Design the motor housing of an air bearing spindle, 1,500 a year; it also routes air at 0.55 MPa and water at up to 0.4 MPa. In mm behind its front joint, a bearing stub 39.96, then 38.9 across ends at 30 and draws air from 7 to 25; a stator jacket stepped 45.9, 46.9 and 47.9 across follows to 84.8, with steps at 39 and 70.5 and water between O-rings at 34.5 and 65.5. Across and up from the axis, the joint passes air at (0, 24), spent air at (23.5, 0), water at (±16, 23.5) and (±18.75, −18.75), and M4 ties at (±27, 20) and (±27, −6) to an end plate; the top, 32 up, takes a 16 filter under a flange (M3, 18.5 square) at 19.5, R1/8 water fittings at 41, ±14, and a connector (M3, 23 square) at 68.5, whose leads rise behind 72 through a 6 wide slot in the jacket, centred at −5 across, and the underside, at most 26 down, an R1/8 air inlet at 21.5.

Water and windings share this housing, so sealing decides its bores. It is investment cast in stainless 304, which stands the water, and bored from both ends. The 40 mm front bore leaves the stub 0.04 mm of play, so the stub centres the motor. From the rear, bores of 48, 47 and 46 mm let each jacket O-ring reach its seat without dragging over a cross hole, and a shoulder at 30 mm stops the jacket. Two pockets join the lower water ways to the jacket.

Weep holes of 2 mm, at 31 and 70 mm, lie outside the O-rings and drain a leak before it reaches the winding. The underside is 25.6 mm below the axis, which leaves at least 2.1 mm of metal under the water. The hoop stress there is about 0.4 × 23.5 / 2.1 = 4.5 MPa. A 6 mm wide duct, open to the rear, leads the wires into a 22 mm well under the connector.

The part in CadQuery (millimetres):

```python
"""Motor housing. The front joint lies on z = 0 and places behind it are negative; y is up."""

import math
import cadquery as cq

G18 = 9.73  # 1/8 pipe port, parallel, for taper fittings to ISO 7-1, which go in 7.4 at most
PITCH = {2.5: 0.45, 3: 0.5, 4: 0.7, 5: 0.8, 6: 1, 10: 1.5, G18: 0.907}
CORE = {2.5: 2.05, 3: 2.5, 4: 3.3, 5: 4.2, 6: 5, 10: 8.5, G18: 8.8}
CLEARANCE = {2.5: 2.9, 3: 3.4, 4: 4.5}
EDGE = 0.3  # broken edges
LEAD_IN = 15
BODY = 64
HALF = BODY / 2
UNDER = 26  # the limit under the axis; this housing's underside lies RELIEF above it
BELLY_R, BELLY_Y = 36.5, HALF - UNDER  # the two lower corners are rounded about this height
MOTOR_L = 85
RELIEF = 0.4
TIE_X = 27
TIE_Y = (-6, 20)
GALLERY_R = 24
GALLERY_D = 3.5
SUPPLY = 90
REAR_VENT = 0
REAR_VENT_R = 23.5
REAR_VENT_D = 4
JACKET_NOTCH = (5, 2)
GALLERY_SEAT = (5.6, 0.75)
WATER_D = 4.5
WATER_SEAT = (6.6, 0.75)
UPPER_LEG = (16, 23.5)
LOWER_LEG = (18.75, -18.75)
POCKET_Z, POCKET_D, POCKET_R, POCKET_ANGLES = (-45.5, -39.5), 25, 15, (225, 315)  # open the lower legs to the jacket
WEEP_Z, WEEP_D = (-70, -31), 2  # what seeps past a jacket O-ring runs out below, before it reaches the winding
STUB_D, STUB_END_D, STUB_L, STUB_STEP, STUB_MOUTH = 40, 39, 30, 24.5, 0.5
JACKET_FRONT = -STUB_L
CHANNEL_Z = (-63, -39)
ENTRY_D = 48
JACKET_D = 47
JACKET_NOSE_D = 46
ENTRY_Z = -69.5
LOCK_ANGLE = 0
LOCK_Z = -76
END_TURN_R = 19
AIR_Z = -19.5
FLANGE_SQUARE = 18.5
FILTER_T = 2
FILTER_POCKET = 16.2
PLENUM_D = 13
PLENUM_T = 1
DROP_D = 5
GASKET_SEAT = (20.4, 1.6)
NIPPLE_Z = -21.5
WATER_Z, WATER_X, PORT_DEPTH, PORT_FLOOR = -41, 14, 7.6, 9
BLOCK_Z = -68.5
BLOCK_BORE = 22
SOCKET_SQUARE = 23
M3_DEPTH = 6
LEAD_X, LEAD_W, LEAD_L, LEAD_TOP = -5, 6, 13, 29.5  # the duct: across, width, length from the rear face, roof above the axis
WELL_DEPTH = 5
EARTH_PLACE = (-72.5, 6)
FRONT = cq.Workplane("XY")
TOP = cq.Workplane("ZX", origin=(0, HALF, 0))  # x along the spindle, y across
UNDERSIDE = cq.Workplane(cq.Plane((0, RELIEF - UNDER, 0), (0, 0, 1), (0, -1, 0)))


def polar(r, angle, z=0):
    return r * math.cos(math.radians(angle)), r * math.sin(math.radians(angle)), z


def square(side, centre=0):
    return [(centre + a * side / 2, b * side / 2) for a, b in ((1, 1), (-1, 1), (-1, -1), (1, -1))]


def pair(x, *rest):
    """A place on the near side and its mirror image on the far side."""
    return [(-x, *rest), (x, *rest)]


def taper_length(wide, narrow, angle):
    """The length of a lead-in at this angle to the axis."""
    return (wide - narrow) / 2 / math.tan(math.radians(angle))


def drill_depth(d, thread_depth):
    return thread_depth + 3 * PITCH[d]


TIE_HOLES = [place for y in TIE_Y for place in pair(TIE_X, y)]
WATER_PORTS = [(WATER_Z, -WATER_X), (WATER_Z, WATER_X)]
FLANGE_SCREWS, SOCKET_SCREWS = square(FLANGE_SQUARE, AIR_Z), square(SOCKET_SQUARE, BLOCK_Z)

# body, with the edges round both ends and the top broken
floor_y = RELIEF - UNDER
floor_x = math.sqrt(BELLY_R**2 - (BELLY_Y - floor_y) ** 2)
side_y = BELLY_Y - math.sqrt(BELLY_R**2 - HALF**2)
belly_x, belly_dy, _ = polar(BELLY_R, -45)
housing = (
    cq.Workplane("XY")
    .moveTo(-HALF, HALF)
    .lineTo(HALF, HALF)
    .lineTo(HALF, side_y)
    .threePointArc((belly_x, BELLY_Y + belly_dy), (floor_x, floor_y))
    .lineTo(-floor_x, floor_y)
    .threePointArc((-belly_x, BELLY_Y + belly_dy), (-HALF, side_y))
    .close()
    .extrude(-MOTOR_L)
    .faces("<Z or >Z or >Y")
    .edges()
    .chamfer(EDGE)
)

# stepped bore, with a lead-in for an O-ring at each step
bore = (
    cq.Workplane("XZ")
    .polyline(
        [
            (0, 0),
            (STUB_D / 2 + STUB_MOUTH, 0),
            (STUB_D / 2, -taper_length(STUB_D + 2 * STUB_MOUTH, STUB_D, 30)),
            (STUB_D / 2, -STUB_STEP),
            (STUB_END_D / 2, -STUB_STEP - taper_length(STUB_D, STUB_END_D, LEAD_IN)),
            (STUB_END_D / 2, JACKET_FRONT),
            (JACKET_NOSE_D / 2, JACKET_FRONT),
            (JACKET_NOSE_D / 2, CHANNEL_Z[1] + taper_length(JACKET_D, JACKET_NOSE_D, LEAD_IN)),
            (JACKET_D / 2, CHANNEL_Z[1]),
            (JACKET_D / 2, ENTRY_Z + taper_length(ENTRY_D, JACKET_D, LEAD_IN)),
            (ENTRY_D / 2, ENTRY_Z),
            (ENTRY_D / 2, -MOTOR_L),
            (0, -MOTOR_L),
        ]
    )
    .close()
    .revolve(360, (0, 0, 0), (0, 1, 0))
)
housing = housing.cut(bore)

# pockets, and the holes from the front face
housing = (
    housing.copyWorkplane(cq.Workplane("XY", origin=(0, 0, POCKET_Z[1])))
    .pushPoints([polar(POCKET_R, a) for a in POCKET_ANGLES])
    .hole(POCKET_D, POCKET_Z[1] - POCKET_Z[0])
    .copyWorkplane(FRONT)
    .pushPoints(TIE_HOLES)
    .hole(CLEARANCE[4], MOTOR_L)
    .pushPoints([polar(GALLERY_R, SUPPLY)])
    .cboreHole(GALLERY_D, *GALLERY_SEAT, -AIR_Z)
    .pushPoints([polar(REAR_VENT_R, REAR_VENT)])
    .hole(REAR_VENT_D, JACKET_NOTCH[1] - JACKET_FRONT)
    .pushPoints(pair(*UPPER_LEG))
    .cboreHole(WATER_D, *WATER_SEAT, -WATER_Z)
    .pushPoints(pair(*LOWER_LEG))
    .cboreHole(WATER_D, *WATER_SEAT, -sum(POCKET_Z) / 2)
)

# lock screw
housing = housing.copyWorkplane(
    cq.Workplane(cq.Plane(polar(HALF, LOCK_ANGLE, LOCK_Z), (0, 0, 1), polar(1, LOCK_ANGLE)))
).hole(4, HALF)

# the leads' way, open to the bore
housing = (
    housing.copyWorkplane(cq.Workplane("XY", origin=(0, 0, -MOTOR_L)))
    .pushPoints([(LEAD_X, END_TURN_R)])
    .slot2D(2 * (LEAD_TOP - LEAD_W / 2 - END_TURN_R) + LEAD_W, LEAD_W, 90)
    .cutBlind(LEAD_L)
)

# top: air inlet, water ports and screws
housing = (
    housing.copyWorkplane(TOP)
    .pushPoints([(AIR_Z, 0)])
    .hole(*GASKET_SEAT)
    .pushPoints([(AIR_Z, 0)])
    .hole(FILTER_POCKET, GASKET_SEAT[1] + FILTER_T)
    .pushPoints([(AIR_Z, 0)])
    .hole(PLENUM_D, GASKET_SEAT[1] + FILTER_T + PLENUM_T)
    .pushPoints([(AIR_Z, 0)])
    .hole(DROP_D, HALF)
    .pushPoints(WATER_PORTS)
    .cboreHole(CORE[G18], G18, PORT_DEPTH, PORT_FLOOR)
    .pushPoints(FLANGE_SCREWS + SOCKET_SCREWS)
    .cboreHole(CORE[3], 3, M3_DEPTH, drill_depth(3, M3_DEPTH))
)

# top: well for the leads under the connector, and the earth hole
well = (
    cq.Workplane("XY", origin=(0, HALF, BLOCK_Z))
    .polyline(
        [
            (0, 0),
            (BLOCK_BORE / 2 + EDGE, 0),
            (BLOCK_BORE / 2, -EDGE),
            (BLOCK_BORE / 2, -WELL_DEPTH),
            (0, -WELL_DEPTH),
        ]
    )
    .close()
    .revolve(360, (0, 0, 0), (0, 1, 0))
)
housing = housing.cut(well).copyWorkplane(TOP).pushPoints([EARTH_PLACE]).hole(3, HALF)

# underside: nipple and weep holes
housing = (
    housing.copyWorkplane(UNDERSIDE)
    .pushPoints([(NIPPLE_Z, 0)])
    .circle(G18 / 2)
    .cutBlind(-UNDER)
    .pushPoints([(z, 0) for z in WEEP_Z])
    .circle(WEEP_D / 2)
    .cutBlind(-UNDER)
)

result = housing
```
